Under the end of a robot's outer arm, this housing carries the bearing of the nut that turns the spindle, and encloses its belt drive. Heights are from the arm's underside at the spindle's axis; x points forward.

The arm offers M4 threads at (0, ±49) and (-99, ±30), with 8 mm bores, 5 deep, for hollow dowels 8 long round the first two. The bearing has a 58 mm ring, 10 long, below a 74 x 7 mm flange with eight M3 on 66 mm; the flange's underside lies at -19.5. The nut below it is 42 mm across and reaches -85. The belt runs down to -10 round a 70 mm pulley on the axis and a 35 mm one, 83 mm behind, whose flange reaches -12.

Expect 280 N of belt pull, and 100 N sideways at the spindle's end, 430 mm down. Stay within 115 mm behind the axis. The spindle's turn is zeroed by eye from the front. 1,000 a year.

The side force sets the main load: 100 N at 430 mm, taken about the bearing's flange at 19.5 mm, is 41 N m of tilt. The bearing therefore sits in a solid ring of metal, with a 58 mm seat and a ledge tapped for its eight M3 screws.

The rest is a thin shell round the belt, a lobe that ends 110 mm behind the axis. Its belly slopes up toward the rear, where only the small pulley needs depth. That shape suits a gravity die casting in A356 with walls of about 4 to 5 mm.

The belt room is left as cast. Flange room, seat and the 44 mm mouth for the nut are bored from above in one set-up, so they share an axis. The mouth clears the nut by 1 mm all round.

Two side lugs take the hollow dowels round their screws, so location costs no extra room; two more lugs hold the lobe. A flat pad on the front has a groove as the zero mark.

The model, in CadQuery:

```python
"""Nose housing."""

import math
import cadquery as cq

DRAFT, STOCK, LEAD_IN = 1.5, 1.5, 0.5  # castings' draft and machining stock; a seat's lead-in
PITCH = {3: 0.5, 4: 0.7, 5: 0.8, 6: 1, 8: 1.25}
CLEARANCE = {3: 3.4, 4: 4.5, 5: 5.5, 6: 6.6, 8: 9}
SLEEVE_D = 8
SLEEVE_OUT = 3.3


def polar(d, angles):
    return [(d / 2 * math.cos(math.radians(a)), d / 2 * math.sin(math.radians(a))) for a in angles]


def bolt_circle(d, count, start=0):
    return polar(d, [start + 360 * k / count for k in range(count)])


def both_sides(*points):
    return [(x, side * y) for x, y in points for side in (1, -1)]


BELT_PITCH = 5
DRIVEN_TEETH = 44
BELT_TEETH, DRIVER_TEETH = 66, 20


def pitch_radius(teeth):
    return teeth * BELT_PITCH / (2 * math.pi)


def centre_distance(belt_teeth, driver):
    r1, r2 = pitch_radius(driver), pitch_radius(DRIVEN_TEETH)
    free = belt_teeth * BELT_PITCH - math.pi * (r1 + r2)
    return (free + math.sqrt(free ** 2 - 8 * (r2 - r1) ** 2)) / 4


BELT_CENTRES = centre_distance(BELT_TEETH, DRIVER_TEETH)
WELL_R, WELL_END_R, WELL_DEPTH = 38, 21.5, 13  # room for the belt, round the spindle and round the small pulley
NOSE_UPPER, NOSE_LOWER, NOSE_STEP, NOSE_SNOUT = (86.5, 17.5), (81.5, 31.5), (66, 34.5), (58.5, 45.5)  # diameter, depth
LOBE_END, LOBE_HALF, LOBE_CORNER, LOBE_RAMP = -109, 22, 8, (-92, -42)
NOSE_LUGS, NOSE_LUG_R, NOSE_LUG_T, SIDE_LUG_W = both_sides((0, 49), (-99, 30)), 6.5, 7, 25
NOSE_BRIM = (1.2, 6.5, 7)  # the flared band at the joint: how far it stands out, its depth and its slope
NOSE_PAD, NOSE_MARK = 42, (2.4, 9)  # flat pad on the front: its x; the spindle's zero groove in it: width, and where it ends
NOSE_ROOM, NOSE_LEDGE, NOSE_MOUTH, NOSE_SPOT, LEDGE_THREAD = 75, -19.5, 44, 8, 7.5
SPLINE_RING_D = 58
SPLINE_RING_L = 10
SPLINE_RING_SCREWS = bolt_circle(66, 8, 22.5)


def bore(d, z0, z1, at=((0, 0),)):
    """Round bores between two heights."""
    return cq.Workplane("XY", origin=(0, 0, z0)).pushPoints(list(at)).circle(d / 2).extrude(z1 - z0)


def seat(d, mouth, floor, at=(0, 0), lead_in=LEAD_IN):
    """A fitting bore with its lead-in at the mouth."""
    return (
        cq.Workplane("XZ")
        .polyline([(0, mouth), (d / 2 + lead_in, mouth), (d / 2, mouth - lead_in), (d / 2, floor), (0, floor)])
        .close()
        .revolve(360, (0, 0, 0), (0, 1, 0))
        .translate((at[0], at[1], 0))
    )


def drafted(outline, z0, z1, draft=DRAFT, edge=0):
    """A body that tapers from an outline at z0 to z1, where its lower edge is rounded."""
    body = cq.Workplane("XY", origin=(0, 0, z0)).placeSketch(outline).extrude(z1 - z0, taper=draft)
    return body.faces("<Z").edges().fillet(edge) if edge else body


def hull_points(r1, r2, length):
    """Corners of the straight flanks between two round ends on the x axis."""
    s = (r1 - r2) / length
    c = math.sqrt(1 - s * s)
    return [(r1 * s, -r1 * c), (length + r2 * s, -r2 * c), (length + r2 * s, r2 * c), (r1 * s, r1 * c)]


def belt_well():
    """Plan of the belt's room, from the spindle's axis."""
    a, b, c, d = [(x - BELT_CENTRES, y) for x, y in hull_points(WELL_END_R, WELL_R, BELT_CENTRES)]
    return (
        cq.Sketch()
        .segment(a, b)
        .arc(b, (WELL_R, 0.0), c)
        .segment(c, d)
        .arc(d, (-BELT_CENTRES - WELL_END_R, 0.0), a)
        .assemble()
    )


def hollow_plan(wall, corner=3):
    """Plan of the hollow behind the spindle's room, with rounded corners beside the room's wall."""
    r1, r2, room = WELL_END_R - wall / 2, WELL_R - wall / 2, NOSE_ROOM / 2 + 1.5 * wall
    s = (r1 - r2) / BELT_CENTRES
    c = math.sqrt(1 - s * s)  # (s, c) is square to the upper flank
    reach = math.sqrt((room + corner) ** 2 - (r2 - corner) ** 2)
    x, y = (r2 - corner) * s - reach * c, (r2 - corner) * c + reach * s  # centre of the upper corner
    ux, uy = s - x / (room + corner), c - y / (room + corner)
    size = math.hypot(ux, uy)

    end = (r1 * s - BELT_CENTRES, r1 * c)
    flank = (x + corner * s, y + corner * c)
    tip = (x + corner * ux / size, y + corner * uy / size)
    inner = (x * room / (room + corner), y * room / (room + corner))

    def low(p):
        return (p[0], -p[1])

    return (
        cq.Sketch()
        .arc(end, (-BELT_CENTRES - r1, 0.0), low(end))
        .segment(low(end), low(flank))
        .arc(low(flank), low(tip), low(inner))
        .arc(low(inner), (-room, 0.0), inner)
        .arc(inner, tip, flank)
        .segment(flank, end)
        .assemble()
    )


def rounded(length, width, r, at=(0, 0)):
    return cq.Sketch().push([at]).rect(length, width).reset().vertices().fillet(r).reset()


def lobe_plan(d):
    r, end, half = d / 2, LOBE_END + (NOSE_UPPER[0] - d) / 2, LOBE_HALF - (NOSE_UPPER[0] - d) / 2
    touch = math.atan2(half, end) - math.acos(r / math.hypot(end, half))
    x, y = r * math.cos(touch), r * math.sin(touch)
    return (
        cq.Sketch()
        .arc((x, -y), (r, 0.0), (x, y))
        .segment((x, y), (end, half))
        .segment((end, half), (end, -half))
        .segment((end, -half), (x, -y))
        .assemble()
        .vertices("<X")
        .fillet(LOBE_CORNER)
        .reset()
    )


def under_ramp(lift):
    """What lies below the lobe's sloping belly."""
    (x0, x1), z0, z1 = LOBE_RAMP, lift - NOSE_UPPER[1], lift - NOSE_LOWER[1]
    return (
        cq.Workplane("XZ", origin=(0, 60, 0))
        .polyline([(LOBE_END - 5, z0), (x0, z0), (x1, z1), (x1, z1 - 20), (LOBE_END - 5, z1 - 20)])
        .close()
        .extrude(120)
    )


NOSE_FLOOR = NOSE_LEDGE - SPLINE_RING_L - 0.5


def nose_housing_casting():
    wall, (brim, brim_depth, brim_slope) = 4, NOSE_BRIM
    side_lugs = rounded(SIDE_LUG_W, 2 * (NOSE_LUGS[0][1] + NOSE_LUG_R), NOSE_LUG_R)
    end_lugs = cq.Sketch().push([(NOSE_LUGS[2][0], 0)]).slot(2 * NOSE_LUGS[2][1], 2 * NOSE_LUG_R, 90).reset()
    upper = lobe_plan(NOSE_UPPER[0]).push([(NOSE_PAD + 25, 0)]).rect(50, 120, mode="s").reset()
    pocket = (
        drafted(hollow_plan(wall), STOCK, wall - NOSE_LOWER[1])
        .cut(under_ramp(NOSE_UPPER[1] - WELL_DEPTH))
        .union(drafted(belt_well(), STOCK, -WELL_DEPTH, edge=0.5))
    )
    return (
        drafted(lobe_plan(NOSE_LOWER[0] + 0.8), STOCK, -NOSE_LOWER[1], edge=1.5)
        .cut(under_ramp(0))
        .union(drafted(upper, STOCK, -NOSE_UPPER[1], edge=1))
        .cut(drafted(rounded(NOSE_MARK[0] + 1, NOSE_MARK[0], 1, (NOSE_PAD - 0.2, 0)), -NOSE_LOWER[1], -NOSE_MARK[1]))
        .union(drafted(lobe_plan(NOSE_UPPER[0] + 2 * brim), STOCK, -brim_depth, brim_slope))
        .union(drafted(side_lugs, STOCK, -NOSE_LUG_T - 0.5))
        .union(drafted(end_lugs, STOCK, -NOSE_LUG_T - 0.5))
        .union(drafted(cq.Sketch().circle(NOSE_STEP[0] / 2), -NOSE_LOWER[1], -NOSE_STEP[1], edge=1))
        .union(drafted(cq.Sketch().circle(NOSE_SNOUT[0] / 2), -NOSE_STEP[1], -NOSE_SNOUT[1], edge=1.5))
        .cut(pocket)
    )


housing = (
    nose_housing_casting()
    .cut(cq.Workplane("XY").box(400, 400, 10, centered=(True, True, False)))
    .cut(bore(NOSE_ROOM, 0, NOSE_LEDGE))
    .cut(seat(SPLINE_RING_D, NOSE_LEDGE, NOSE_FLOOR))
    .cut(bore(NOSE_MOUTH, 0, -NOSE_SNOUT[1]))
)

# Blind threads, drilled three pitches deeper
thread_end = NOSE_LEDGE - LEDGE_THREAD
housing = (
    housing
    .cut(bore(3, NOSE_LEDGE, thread_end, SPLINE_RING_SCREWS))
    .cut(bore(3 - PITCH[3], NOSE_LEDGE, thread_end - 3 * PITCH[3], SPLINE_RING_SCREWS))
)

for dowel in NOSE_LUGS[:2]:
    housing = housing.cut(seat(SLEEVE_D, 0, -SLEEVE_OUT, dowel))

result = (
    housing
    .cut(bore(CLEARANCE[4], 0, -NOSE_LUG_T, NOSE_LUGS))
    .cut(bore(NOSE_SPOT, -NOSE_LUG_T, -NOSE_LUG_T - 1, NOSE_LUGS))
)
```
